A glider's hull sections are drawn together by a 10 mm stainless rod, and this piece is the end by which the rod is turned and pulled. Measured aft from its bearing face, the rod ends at 20 mm and has a 4 mm cross hole at 10 mm; the face bears on aluminium round a 10.5 mm hole, inside a 17 mm bore, and a wall stands at 35 mm. A 5 mm hex key reaches it from behind on the axis and applies 5 N m, which pulls the rod with about 2.5 kN. The hull shortens by about 1.6 mm at depth, and the head must not then touch the wall. It lives in dry air, with some salt when the hull is open; 20 are made a year.

With rod and key on one axis, this is a lathe part: 316 stainless like the rod, 16 mm across to turn freely in the 17 mm bore.

It is 32 mm long, so 3 mm remains to the wall and 1.4 mm when the hull has shortened. The rod enters a 10.1 mm bore 20 mm deep. Behind it a hexagon of 5.06 mm runs through the last 12 mm, and the rod's end is the key's stop.

A 4 mm cross hole takes a pin for both pull and torque. The pin bears on two walls of 2.95 mm: 2,500 N / (2 × 2.95 × 4 mm²) = 106 MPa, about half of 316's yield. The bearing face, inside its broken edges, has 80 mm², so the aluminium sees 31 MPa.

The model, in FreeCAD:

```python
"""Tie rod head."""

import math

import FreeCAD as App
import Part
from FreeCAD import Vector

TIE_ROD_D, TIE_ROD_Y, TIE_ROD_END = 10, 1100, 2155
ROD_HEAD_Y = 2135
ROD_FITTING_R = 8
ROD_PIN_D = 4
ROD_KEY = 5.06
ROD_PIN_YS = (TIE_ROD_Y + 13, TIE_ROD_END - 10)


def outline(points):
    """A closed outline."""
    return Part.Face(Part.makePolygon(points + points[:1]))


def rod_pin_hole(y):
    return Part.makeCylinder(ROD_PIN_D / 2, 2 * ROD_FITTING_R + 2, Vector(-ROD_FITTING_R - 1, y, 0), Vector(1, 0, 0))


r, bore, floor, length = ROD_FITTING_R, TIE_ROD_D / 2 + 0.05, TIE_ROD_END - ROD_HEAD_Y, 32
profile = [(bore + 0.5, 0), (r - 0.5, 0), (r, 0.5), (r, length - 0.5), (r - 0.5, length), (2.5, length), (2.5, floor), (bore, floor), (bore, 0.5)]
head = outline([Vector(x, y, 0) for x, y in profile]).revolve(Vector(0, 0, 0), Vector(0, 1, 0), 360)

# socket for a 5 mm hex key
key_r = ROD_KEY / 2 / math.cos(math.radians(30))
corners = [math.radians(30 + 60 * i) for i in range(6)]
socket = outline([Vector(key_r * math.cos(a), length, key_r * math.sin(a)) for a in corners])
head = head.cut(socket.extrude(Vector(0, floor - length, 0)))
head = head.cut(rod_pin_hole(ROD_PIN_YS[-1] - ROD_HEAD_Y))

result = head.removeSplitter()
Part.show(result)
```
